Left half of the weather cover of an unmanned helicopter. Datum: the ground under the mast; x forward, y left, z up, in mm.

- It meets the right half at y = 0. Strips on that half offer ten M3 threads 9 mm left of the seam: at x = -445, -330, -215, -100, 125, 240, 360 and 765, and on the nose at z = 350 and 410.
- Three frame posts with M6 threads end at (-486, 172, 732), (392, 166, 606) and (428, 162, 310).
- Control rods sweep a 135 mm circle round the mast at the top.
- A radiator 129 mm wide blows up through the nose from x = 415 to 655. Its hoses, at y = 26, turn down by x = 730.
- A fuel tank reaches y = 221 and z = 690 near the mast. A second radiator beside the frame blows out sideways at x = 140 to 240, below z = 575.
- Sun, rain, fuel splashes. 40 a year.

The cover needs a large curved skin, little strength and few tools. I form it from ASA sheet, which stands sunlight, over one mould of its inner shape, and rout the openings. Bare ASA does not stand the fuel splashes: petrol softens and crazes it. So after routing, both faces and all cut edges, those of the holes too, get a fuel-resistant two-pack polyurethane paint. Its primer and thinner must suit ASA, since strong solvents craze the sheet as petrol does. At 40 a year an injection mould of this size would not pay.

The wall is 2 mm. At each post the skin dips to a flat floor 18 mm across, with a 6.6 mm hole, so the screw seats squarely on the post. The dimples flare outward so that the sheet can be drawn into them.

The mast opening is 155 mm across, 10 mm clear of the rods all round. The nose window is 66 mm wide on this side, which leaves only 1.5 mm beside the radiator, then narrows to 45 mm round the hoses. The lower side is cut away in an arch, which bares the lower tank and two thirds of the side radiator. Air from the radiator's top has to escape under the edge.

Ten 3.4 mm holes follow the seam, and the edge stops 0.2 mm short of the centre plane.

CAD program (CadQuery, mm):

```python
"""Canopy left."""

import cadquery as cq
from math import sin, tan

CLEAR = {3: 3.4, 4: 4.5, 5: 5.5, 6: 6.6, 8: 9, 10: 11, 12: 13}
Y = cq.Vector(0, 1, 0)


def outline(points, plane):
    """A polygon (x, y) from a sharp corner, each further corner with its radius as a third number."""
    line = plane.moveTo(*points[0])
    for before, point, after in zip(points, points[1:], [*points[2:], points[0]]):
        if len(point) == 2:
            line = line.lineTo(*point)
            continue
        corner, radius = cq.Vector(point[:2]), point[2]
        a, b = ((cq.Vector(p[:2]) - corner).normalized() for p in (before, after))
        half = a.getAngle(b) / 2
        start, end = (corner + way * (radius / tan(half)) for way in (a, b))
        middle = corner + (a + b).normalized() * (radius / sin(half) - radius)
        line = line.lineTo(start.x, start.y).threePointArc((middle.x, middle.y), (end.x, end.y))
    return line.close()


CANOPY_WALL, CANOPY_REAR, CANOPY_SECTIONS, SEAM = 2, -600, 100, 0.4  # the wall, and the seam along the spine
NOSE_RAKE = 0.45


def nose_x(z):
    return 774 + (z - 320) * NOSE_RAKE


CANOPY_RIBS = [
    (0, (-680, -6, 806), (-680, 30, 804), (-680, 55, 802), (-680, 116, 796), (-680, 130, 772), (-680, 140, 762), (-680, 150, 672), (-680, 95, 505), (-680, -6, 495)),
    (25, (-530, -6, 822), (-530, 34, 819), (-530, 60, 817), (-530, 134, 813), (-530, 148, 790), (-530, 162, 778), (-530, 178, 664), (-530, 125, 490), (-530, -6, 480)),
    (60, (-380, -6, 899), (-380, 46, 895), (-380, 88, 814), (-380, 150, 808), (-380, 164, 790), (-380, 190, 776), (-380, 204, 640), (-380, 160, 470), (-380, -6, 455)),
    (70, (-190, -6, 992), (-190, 58, 987), (-190, 116, 808), (-190, 166, 802), (-190, 186, 772), (-190, 218, 755), (-190, 230, 600), (-190, 195, 430), (-190, -6, 415)),
    (45, (-40, -6, 1020), (-40, 66, 1015), (-40, 128, 805), (-40, 174, 799), (-40, 196, 738), (-40, 229, 718), (-40, 235, 545), (-40, 205, 370), (-40, -6, 355)),
    (14, (78, -6, 1028), (78, 68, 1023), (78, 130, 804), (78, 174, 797), (78, 198, 700), (78, 228, 678), (78, 232, 500), (78, 195, 300), (78, -6, 285)),
    (22, (195, -6, 925), (195, 62, 920), (195, 124, 803), (195, 168, 796), (195, 196, 658), (195, 222, 634), (195, 222, 460), (195, 178, 255), (195, -6, 240)),
    (16, (366, -6, 767), (366, 54, 761), (364, 66, 758), (356, 146, 750), (350, 186, 594), (348, 206, 570), (345, 202, 420), (345, 160, 240), (345, -6, 225)),
    (60, (500, -6, 696), (500, 50, 692), (500, 66, 690), (500, 122, 684), (500, 166, 514), (500, 178, 490), (500, 173, 380), (500, 142, 235), (500, -6, 220)),
    (60, (655, -6, 608), (655, 42, 604), (655, 58, 602), (655, 100, 595), (645, 134, 440), (640, 138, 410), (630, 136, 340), (610, 118, 235), (610, -6, 220)),
    (40, (768, -6, 540), (766, 36, 534), (764, 50, 529), (760, 84, 517), (738, 105, 425), (726, 108, 390), (700, 110, 325), (655, 102, 240), (655, -6, 228)),
    (14, (838, -6, 478), (835, 30, 474), (831, 44, 470), (820, 72, 459), (800, 81, 418), (788, 84, 388), (760, 88, 322), (690, 88, 254), (692, -6, 245)),
    (0, *[(nose_x(z), y, z) for y, z in ((-6, 440), (16, 438), (26, 435), (40, 428), (44, 408), (45, 388), (44, 350), (36, 324), (-6, 320))]),  # the flat of the nose
]
CANOPY_CREASES = (0, 16, 8, 20, 14, 12, 30, 20, 0)  # how far each line is rounded off
CANOPY_EDGE = [(CANOPY_REAR, 616), (-230, 580, 3500), (140, 513, 1500), (352, 449, 170), (442, 366, 40), (392, 306, 14), (402, 286), (690, 268)]  # the side cut-out, its lobe and the sill
MAST_OPENING = 155  # 10 clear of the pitch rods at their widest
CANOPY_SCREWS = [(-486, 174, 732), (392, 168, 606), (428, 164, 310)]  # x, half width and z of each dimple's floor
DIMPLE_D = 18  # the dimples flare so that the sheet can be drawn into them
RADIATOR_WINDOW = [(388, 66, 10), (684, 66, 10), (690, 45, 9), (736, 45, 12)]  # half of it, seen from above
JOINER_SCREW_Y = 9
JOINER_SCREWS_X, NOSE_SCREWS_Z = (-445, -330, -215, -100, 125, 240, 360, 765), (350, 410)


def eased(line, eases):
    """A polyline with a further point before and after each corner, which holds a spline to that corner."""
    points = [line[0]]
    for before, corner, after, ease in zip(line, line[1:], line[2:], eases[1:]):
        points += [corner + (p - corner) * min(ease / (p - corner).Length, 1 / 3) if p is not corner else p for p in (before, corner, after)]
    return [*points, line[-1]]


def spline_at(points, u):
    """The cubic B-spline of these points, from u = 0 at the first to the last."""
    points = [points[0] * 2 - points[1], *points, points[-1] * 2 - points[-2]]
    i = min(max(int(u), 0), len(points) - 4)
    t = u - i
    weights = ((1 - t) ** 3, 3 * t**3 - 6 * t**2 + 4, -3 * t**3 + 3 * t**2 + 3 * t + 1, t**3)
    return sum((p * (w / 6) for p, w in zip(points[i:i + 4], weights)), cq.Vector())


def first_beyond(limit, count, value):
    """The first of count steps whose rising value is beyond the limit."""
    low, high = 0, count
    while low < high:
        middle = (low + high) // 2
        if value(middle) > limit:
            high = middle
        else:
            low = middle + 1
    return low


def canopy_lines():
    """The lines of the right half, from the rear to the nose."""
    ribs = [eased([cq.Vector(x, -y, z) for x, y, z in rib[1:]], CANOPY_CREASES) for rib in CANOPY_RIBS]
    return [eased(line, [rib[0] for rib in CANOPY_RIBS]) for line in zip(*ribs)]


def beside_seam(x):
    """The point of a joiner's screw on top of the left half, and the way outward."""
    lines = canopy_lines()[:4]

    def skin(u, k):
        return spline_at([spline_at(line, u) for line in lines], k)

    u = first_beyond(x, 100 * (len(lines[0]) - 1), lambda n: skin(n / 100, 0).x) / 100
    k = 0.5 * (skin(u, 0).y + JOINER_SCREW_Y) / (skin(u, 0).y - skin(u, 0.5).y)
    point, out = skin(u, k), (skin(u, k + 0.01) - skin(u, k)).cross(skin(u + 0.01, k) - skin(u, k))
    return cq.Vector(point.x, -point.y, point.z), cq.Vector(out.x, -out.y, out.z).normalized()


JOINER_SCREWS = [
    *map(beside_seam, JOINER_SCREWS_X),
    *((cq.Vector(nose_x(z), JOINER_SCREW_Y, z), cq.Vector(1, 0, -NOSE_RAKE).normalized()) for z in NOSE_SCREWS_Z),
]


def canopy_hull(wall):
    """The right half of the hull as a solid, less a wall."""
    lines = canopy_lines()
    last = len(lines[0]) - 1
    fine = [[spline_at(line, k / 20) for line in lines[::3]] for k in range(last * 20 + 1)]
    run = [0]
    for a, b in zip(fine, fine[1:]):
        run.append(run[-1] + sum((q - p).Length for p, q in zip(a, b)))
    sections = []
    stations = [(first_beyond(run[-1] * k / CANOPY_SECTIONS, len(run), lambda n: run[n]) - 1) / 20 for k in range(CANOPY_SECTIONS)]
    for u in [*(u for u in stations if u < last - 1), *(last - k / 10 for k in range(8, -1, -1))]:  # closer together at the nose
        rib, ahead = ([spline_at(line, v) for line in lines] for v in (u, u + 0.01))
        points = []
        for k in range(len(rib)):
            p = spline_at(rib, k)
            points.append(p - (spline_at(rib, k + 0.01) - p).cross(spline_at(ahead, k) - p).normalized() * wall)
        if u in (0, last):  # both ends are flat; the nose has its wall
            out = Y.cross(rib[0] - rib[-1]).normalized()
            ways = [spline_at(ahead, k) - spline_at(rib, k) for k in range(len(rib))]
            points = [p - way * (((p - rib[0]).dot(out) + wall) / way.dot(out)) for p, way in zip(points, ways)]
        curve = cq.Edge.makeSpline(points, tangents=[points[1] - points[0], points[-1] - points[-2]], parameters=list(range(len(points))), scale=False)
        sections.append(cq.Wire.assembleEdges([curve, cq.Edge.makeLine(points[-1], points[0])]))
    return cq.Solid.makeLoft(sections)


def dimple(x, y, z, wall):
    """The recess for a canopy screw, or its back."""
    floor = DIMPLE_D / 2 + 0.25 * wall
    return cq.Solid.makeLoft([
        cq.Workplane("XZ", origin=(x, wall - y - rise, z)).circle(floor + flare).val()
        for rise, flare in ((0, 0), (8, 15), (26, 31))
    ])


def canopy_room():
    return canopy_hull(CANOPY_WALL).cut(*[dimple(*screw, CANOPY_WALL) for screw in CANOPY_SCREWS])


def canopy_side():
    return outline([*CANOPY_EDGE, (900, CANOPY_EDGE[-1][1]), (900, 1100), (CANOPY_REAR, 1100)], cq.Workplane("XZ", origin=(0, -SEAM / 2, 0)))


def radiator_window():
    plane = cq.Plane((0, 0, 820), (1, 0, 0), (0, 0, -1))
    return outline([(RADIATOR_WINDOW[0][0], -70), *RADIATOR_WINDOW, (RADIATOR_WINDOW[-1][0], -70)], cq.Workplane(plane))


def make_canopy_half():
    canopy = cq.Workplane(obj=canopy_hull(0)).intersect(canopy_side().extrude(300))
    for screw in CANOPY_SCREWS:
        canopy = canopy.cut(dimple(*screw, 0))
    mast = cq.Workplane("XY", origin=(0, 0, 1020)).circle(MAST_OPENING / 2).extrude(60, both=True)
    screw_holes = cq.Workplane("XZ").pushPoints([(x, z) for x, y, z in CANOPY_SCREWS]).circle(3.3).extrude(300)
    return (
        canopy.cut(mast)
        .cut(radiator_window().extrude(300))
        .cut(screw_holes)
        .cut(cq.Workplane(obj=canopy_room()))
    )


def make_canopy_left():
    canopy = make_canopy_half().mirror("XZ")
    for point, out in JOINER_SCREWS:
        canopy = canopy.cut(cq.Workplane(obj=cq.Solid.makeCylinder(CLEAR[3] / 2, CANOPY_WALL + 2, point + out, out * -1)))
    return canopy


result = make_canopy_left()  # both faces and all cut edges get a fuel-resistant two-pack polyurethane paint, which is not drawn
```
